Holds an optical encoder's circuit board square to a motor shaft and centred on it. Datum: the rear face of the motor's bell and the shaft axis, z away from the bell.

- Bell: 18 mm hole on the axis, 4 mm deep; M3 threads 9 mm deep at y = ±23.
- Shaft: 10 mm diameter, turning, right through the middle.
- Board: 60 × 36 × 1.6 mm, near face at z = 5.5. Holes of 2.6 mm at (24, 13) and (−24, −13), and of 2.2 mm at (24, −13) and (−20, 13).
- A plug is pushed into the board's socket by hand.
- Up to 105 °C.
- The board is changed in service with a screwdriver and no alignment tools, once the code disc beyond it is off the shaft. The disc's hub takes a 1.5 mm hex key, and a feeler gauge sets the disc's gap to the board's reader when it goes back.
- 20,000 a year.

Position has to come from the part itself, because nobody aligns the board afterwards. A pilot of 17.84 mm enters the bell's hole by 2 mm and centres the bracket within 0.08 mm. Two 2 mm pins place the board. They sit at unlike distances from the centre, so it fits one way only.

All this is one moulding in PA6-GF30, stiff enough at 105 °C and an insulator under the board. The plate is 2 mm thick. Two posts rise to z = 5.5 and take 2.2 mm tapping screws in 1.8 mm holes, and two slimmer posts carry the pins at the same height. The pins end flush with the board.

The lugs for the M3 screws reach past the board's edge, so those screws stay within reach when it is fitted. The 14 mm bore leaves 2 mm round the shaft. The mould parts at the seat, and posts and bore taper slightly to release.

The part in build123d (millimetres):

```python
"""Encoder bracket. Its seat on the bell is z = 0, and the board lies on the posts."""

from build123d import *

BOARD_T = 1.6
LEAD_IN = 0.4
SHAFT_HOLE = 18
M3_CLEAR = 3.4
BRACKET_SCREW_Y = 23
BRACKET_T, POST_H, POST_D, POST_HOLE, PIN_D, BRACKET_BORE, BRACKET_PLAY = 2, 5.5, 5.5, 1.8, 2, 14, 0.16
BOARD_SCREWS = ((24, 13), (-24, -13))
BOARD_PINS = ((24, -13), (-20, 13))
BASE = (Align.CENTER, Align.CENTER, Align.MIN)


def revolved(profile):
    """A solid of revolution about z through points (r, z)."""
    with BuildPart() as solid:
        with BuildSketch(Plane.XZ):
            Polygon(*profile, align=None)
        revolve(axis=Axis.Z)
    return solid.part


with BuildPart() as bracket:
    with BuildSketch() as plate:
        RectangleRounded(2 * BOARD_SCREWS[0][0] + POST_D + 2, 2 * BOARD_SCREWS[0][1] + POST_D + 2, POST_D / 2 + 1)
        SlotCenterToCenter(2 * BRACKET_SCREW_Y, 9, rotation=90)
        fillet([v for v in plate.vertices() if abs(v.X) < 5 and abs(v.Y) < BRACKET_SCREW_Y - 1], 2)
        with Locations((0, -BRACKET_SCREW_Y), (0, BRACKET_SCREW_Y)):
            Circle(M3_CLEAR / 2, mode=Mode.SUBTRACT)
    extrude(amount=BRACKET_T)
    pilot = (SHAFT_HOLE - BRACKET_PLAY) / 2
    add(revolved([(0, 0), (pilot, 0), (pilot, LEAD_IN - BRACKET_T), (pilot - LEAD_IN, -BRACKET_T), (0, -BRACKET_T)]))
    with Locations((0, 0, -BRACKET_T)):
        Cone(BRACKET_BORE / 2 + 0.1, BRACKET_BORE / 2, 2 * BRACKET_T, align=BASE, mode=Mode.SUBTRACT)
    with Locations((0, 0, BRACKET_T)):
        with Locations(*BOARD_SCREWS):
            Cone(POST_D / 2 + 0.1, POST_D / 2, POST_H - BRACKET_T, align=BASE)
        with Locations(*BOARD_PINS):
            Cone(PIN_D / 2 + 0.7, PIN_D / 2 + 0.6, POST_H - BRACKET_T, align=BASE)
    pin = revolved([(0, 0), (PIN_D / 2, 0), (PIN_D / 2, BOARD_T - 0.3), (PIN_D / 2 - 0.3, BOARD_T), (0, BOARD_T)])
    with Locations((0, 0, POST_H)), Locations(*BOARD_PINS):
        add(pin)
    with Locations(*BOARD_SCREWS):
        Cylinder(POST_HOLE / 2, POST_H, align=BASE, mode=Mode.SUBTRACT)

result = bracket.part
```
